One of two fore-and-aft beams that join a drone's end hubs and carry tank, battery and legs. Datum: mid-length, underside; x forward, y outboard from the inner face.

- The hubs' stops are 584.6 mm apart. The tank rests at height 45. Covers limit y to 32.
- Upright M5 bolts in 8 mm sleeves: x ±230, ±280, -101, -145; y 21.5.
- Cross M4 bolts: height 9 at x ±171, -135, -111, -13, 130; height 35 at x ±195. Those at -135, -111, -13 and 130 have 6 mm sleeves.
- Screws 4.2: outer face, height 35, x -135, -111; inner face, height 9, x 39, 113; top, x -136, -110, y 13; underside, x 63, 89, y 23.
- M3 rivet nuts, 5 mm: outer face, x ±238, height 22.
- A 15 × 20 mm cable duct runs inside, on the inner wall.

Bending reaches 272 N m near the middle. Wet, outdoors. 2,000 a year.

The inside decides the width. A 15 mm duct and an 8 mm bolt sleeve stand side by side, which needs a little over 23 mm. A box 28 mm wide with 2 mm walls leaves 24 mm. The height of 45 mm follows from tank and hub.

This section in 6061-T6 is weakest at the upright bolt at x -101, where the upper wall is opened to 8.2 mm and the lower one drilled 5.5 mm. About 2,630 mm³ is left there, so even the full 272 N m makes 103 MPa, about two fifths of yield. The extrusion is sawn to 584 mm and drilled in a jig. Anodising protects it from spray.

Thin walls would crush under bolts. The upper wall is therefore opened to 8.2 mm, so that a sleeve drops in and stands on the lower wall. The sleeved cross bolts get 6.2 mm in the outer wall for the same reason. Tapping screws hold in 3.3 mm pilots in one wall only.

The part in build123d (millimetres):

```python
"""Left beam."""

from math import radians, tan
from build123d import *

BOTH = (1, -1)
X, Y, Z = Vector(1, 0, 0), Vector(0, 1, 0), Vector(0, 0, 1)
M4_CLEAR = 4.5
M5_CLEAR = 5.5
PILOT = 3.3
RIVET_NUT_D = 5
BEAM_W, BEAM_H, BEAM_WALL = 28, 45, 2
BEAM_END, BEAM_Y, BEAM_Z = 292, 151, 550  # half the length, the middle, the underside
BEAM_TOP = BEAM_Z + BEAM_H
HUB_BOLT_XS, BEAM_BOLT_Y = (230, 280), 158.5  # the upright bolts stand beside the duct
BEAM_SLEEVE_D, RAIL_SLEEVE_D = 8, 6  # they keep the bolts from crushing the beams
LOW_ROW, HIGH_ROW = 559, 585  # heights of the screws in the beam's sides
DUCT_BOLT_XS = (-13, 130)  # the duct rests on their sleeves
COVER_SCREW_X = 238
COVER_SCREW_Z = 572
SLEEVE_HOLE = BEAM_SLEEVE_D + 0.2
LEG_X = 183
SADDLE_BOLTS = ((-12, LOW_ROW), (12, HIGH_ROW), (12, LOW_ROW), (-12, HIGH_ROW))
TANK_X = 76
GUIDE_SCREW = 37
CATCH_SCREWS = [(s * 13, 22) for s in BOTH]
BATTERY_CATCH_Y = 128
TANK_CATCH_Y = 138
RAIL_X = -123
RAIL_BOLT = 24
TRAY_BOLT = 22


def facing(at, axis, x=None):
    return Plane(origin=at, z_dir=axis) if x is None else Plane(origin=at, x_dir=x, z_dir=axis)


def rise(length, angle):
    return length * tan(radians(angle))


def polygon(points, plane=Plane.XY, radius=0):
    anticlockwise = sum(a[0] * b[1] - b[0] * a[1] for a, b in zip(points, points[1:] + points[:1])) > 0
    with BuildSketch(plane) as shape:
        Polygon(*(points if anticlockwise else points[::-1]), align=None)
        if radius:
            fillet(shape.vertices(), radius)
    return shape.sketch


def turn(points, plane=Plane.XY, mode=Mode.ADD):
    """Revolves a half section of (radius, height) points about the plane's normal."""
    revolve(polygon(points, facing(plane.origin, -plane.y_dir, plane.x_dir)), Axis(plane.origin, plane.z_dir), mode=mode)


def peg(at, axis, d, length, draft=0, mode=Mode.ADD):
    turn([(0, 0), (d / 2, 0), (d / 2 - rise(length, draft), length), (0, length)], facing(at, axis), mode)


def drillings(holes):
    """The room of several holes, each given by start, direction, diameter and depth."""
    with BuildPart() as room:
        for hole in holes:
            peg(*hole[:4])
    return room.part


def beam_holes():
    """Start, direction, diameter and depth of each hole. The beam's origin is the middle of its section, and +y is outboard."""
    level = lambda z: z - BEAM_Z - BEAM_H / 2
    upright = [s * x for x in HUB_BOLT_XS for s in BOTH] + [RAIL_X + s * TRAY_BOLT for s in BOTH]
    rail = [(RAIL_X + s * RAIL_BOLT / 2, LOW_ROW) for s in BOTH] + [(x, LOW_ROW) for x in DUCT_BOLT_XS]
    across = [(s * (LEG_X + x), z) for s in BOTH for x, z in SADDLE_BOLTS[:2]] + rail
    holes = [((x, BEAM_BOLT_Y - BEAM_Y, BEAM_H / 2), -Z, d, depth) for x in upright
             for d, depth in ((M5_CLEAR, BEAM_H), (SLEEVE_HOLE, BEAM_WALL))]
    holes += [((x, BEAM_W / 2, level(z)), -Y, M4_CLEAR, BEAM_W) for x, z in across]
    holes += [((x, BEAM_W / 2, level(z)), -Y, RAIL_SLEEVE_D + 0.2, BEAM_WALL) for x, z in rail]
    holes += [((RAIL_X + s * RAIL_BOLT / 2, BEAM_W / 2, level(HIGH_ROW)), -Y, PILOT, BEAM_WALL) for s in BOTH]
    holes += [((s * COVER_SCREW_X, BEAM_W / 2, level(COVER_SCREW_Z)), -Y, RIVET_NUT_D, BEAM_WALL) for s in BOTH]
    return holes + [((TANK_X + s * GUIDE_SCREW, -BEAM_W / 2, level(LOW_ROW)), Y, PILOT, BEAM_WALL) for s in BOTH]


CATCHES = [facing((RAIL_X, BATTERY_CATCH_Y, BEAM_TOP), Z, X), facing((TANK_X, TANK_CATCH_Y, BEAM_Z), -Z, -X)]


def catch_holes():
    middle = Vector(0, BEAM_Y, BEAM_Z + BEAM_H / 2)
    return [(catch.from_local_coords(spot) - middle, -catch.z_dir, PILOT, BEAM_WALL) for catch in CATCHES for spot in CATCH_SCREWS]


holes = beam_holes() + catch_holes()

with BuildPart() as beam:
    with BuildSketch(Plane.YZ):
        RectangleRounded(BEAM_W, BEAM_H, BEAM_WALL)
        Rectangle(BEAM_W - 2 * BEAM_WALL, BEAM_H - 2 * BEAM_WALL, mode=Mode.SUBTRACT)
    extrude(amount=BEAM_END, both=True)
    add(drillings(holes), mode=Mode.SUBTRACT)

result = beam.part
```
